- What it does: turns with a prosthetic forearm as the outer journal of its elbow, and ends the elbow's travel at 0 and 145 degrees.
- Distances y are from the elbow's middle, along the hinge.
- Axle: a hexagon, 11.8 mm across flats, notched for the cord from y = 28 to 31, to 0.6 mm past the centre. The sleeve is shut in between a drum's recess, 16 mm wide with its floor at y = 10.3, and a strap at y = 32.
- Bush: 16 mm bore, y = 12.5 to 18.8. The frame's leg ends at y = 19.
- Bumper, arm straight: 8.7 to 22 mm from the axis, y = 19.3 to 27.5, its far outer corner bevelled 9 × 7.2 mm. It takes 9.1 N m, and 32 in a fall.
- Bumper, at 145 degrees: 8.7 to 14.2 mm from the axis, y = 19.3 to 27.5, on the stop's other face.
- A 1.5 mm cord at y = 29.5 passes 0.5 mm from the axis when the arm is straight. Its side is 134 degrees anticlockwise from the stop's direction, seen from outside; a hexagon corner points there.
- Greased, some sweat. 20 a year.

Journal and stop in one piece save a joint that would see every knock. The stop is a vane, 8 mm thick, from y = 19.3 to 27.5. On the bumper's centre, 14 mm out, 9.1 N m press with 650 N. At the vane's root that bends 8.2 × 8 mm of steel with about 45 MPa, and a fall's 32 N m with about 160. Tempered 42CrMo4 takes that without hardening after machining, and runs well in a bush.

I turn the sleeve with a coned flange, broach the hexagon, and mill the flange down to the vane. The cone, from 45 to 28 mm across, follows the bumper's bevel. A 3.2 mm fillet eases the vane's root.

The cord has to cross almost through the axis, so beyond y = 28 half of the end is milled away, to 0.6 mm past the centre. The remaining half still reaches the strap and keeps the sleeve in place. The journal is 15.91 mm, because the bush closes a little when pressed in.

The part in CadQuery (millimetres):

```python
"""Lateral sleeve. Carries the stop vane. Half of its end is cut away for the balance cord.

Z points outward along the hinge and is 0 on the floor of the drum's recess, at y = 10.3; X points to the cord's side.
"""

import math

import cadquery as cq

EDGE = 0.3
BUSH_RUN = 0.09
END_PLAY = 0.2
LEG_IN = 13.5
LEG_OUT = 19
AXLE_FLATS = 11.8
SLEEVE_D = 16
BUSH_FLANGE = 1
AXLE_TURN, CORD_GAP, CORD_FLOOR = 136, (28, 31), -0.6  # a notch in the axle lets the balance cord reach the hinge line, and lies square to it with the arm straight: its direction in the forearm, limits in y and floor
STRAP_IN = 32
HUB_HALF = LEG_IN - BUSH_FLANGE - END_PLAY
DRUM_PILOT = 2
SLEEVE_IN = HUB_HALF - DRUM_PILOT
VANE_THICK, VANE_Y, VANE_D, VANE_BLEND = 8, (LEG_OUT + 0.3, CORD_GAP[0] - 0.5), (45, 28), 3.2


def turned(*points):
    """A piece that is only turned."""
    return cq.Workplane("XZ").polyline(points).close().revolve(360, (0, 0, 0), (0, 1, 0))


def vane_outline():
    """Section of journal and vane, with the vane's roots blended into the journal."""
    r = (SLEEVE_D - BUSH_RUN) / 2
    half = VANE_THICK / 2
    reach = r + VANE_BLEND
    angle = math.asin((half + VANE_BLEND) / reach)
    root = reach * math.cos(angle)
    x, y = r * math.cos(angle), r * math.sin(angle)
    return (
        cq.Workplane("XY")
        .moveTo(VANE_D[0], -half)
        .lineTo(root, -half)
        .tangentArcPoint((x, -y), relative=False)
        .threePointArc((-r, 0), (x, y))
        .tangentArcPoint((root, half), relative=False)
        .lineTo(VANE_D[0], half)
        .close()
    )


journal, length = (SLEEVE_D - BUSH_RUN) / 2, STRAP_IN - SLEEVE_IN
low, high = (y - SLEEVE_IN for y in VANE_Y)
end = (SLEEVE_D - EDGE) / 2
bore = AXLE_FLATS / 2

# journal and end, each with a chamfered mouth for the axle
inner = turned(
    (0, 2 * EDGE),
    (bore - EDGE, 2 * EDGE),
    (bore + EDGE, 0),
    (journal - EDGE, 0),
    (journal, EDGE),
    (journal, low),
    (0, low),
)
outer = turned(
    (0, high),
    (end, high),
    (end, length - EDGE),
    (end - EDGE, length),
    (bore + EDGE, length),
    (bore - EDGE, length - 2 * EDGE),
    (0, length - 2 * EDGE),
)

# stop vane
disc = turned(
    (0, low),
    (VANE_D[0] / 2 - EDGE, low),
    (VANE_D[0] / 2, low + EDGE),
    (VANE_D[0] / 2, low + 1),
    (VANE_D[1] / 2, high),
    (0, high),
)
vane = disc.intersect(vane_outline().extrude(STRAP_IN).rotate((0, 0, 0), (0, 0, 1), AXLE_TURN + 90))

axle = cq.Workplane("XY").polygon(6, AXLE_FLATS / math.cos(math.pi / 6)).extrude(STRAP_IN)

cord_room = (
    cq.Workplane("XY")
    .box(SLEEVE_D - CORD_FLOOR, 2 * SLEEVE_D, STRAP_IN, centered=(False, True, False))
    .translate((CORD_FLOOR, 0, CORD_GAP[0] - SLEEVE_IN))
)

result = (
    inner.union(vane, clean=False)
    .union(outer, clean=False)
    .cut(axle, clean=False)
    .cut(cord_room, clean=False)
)
```
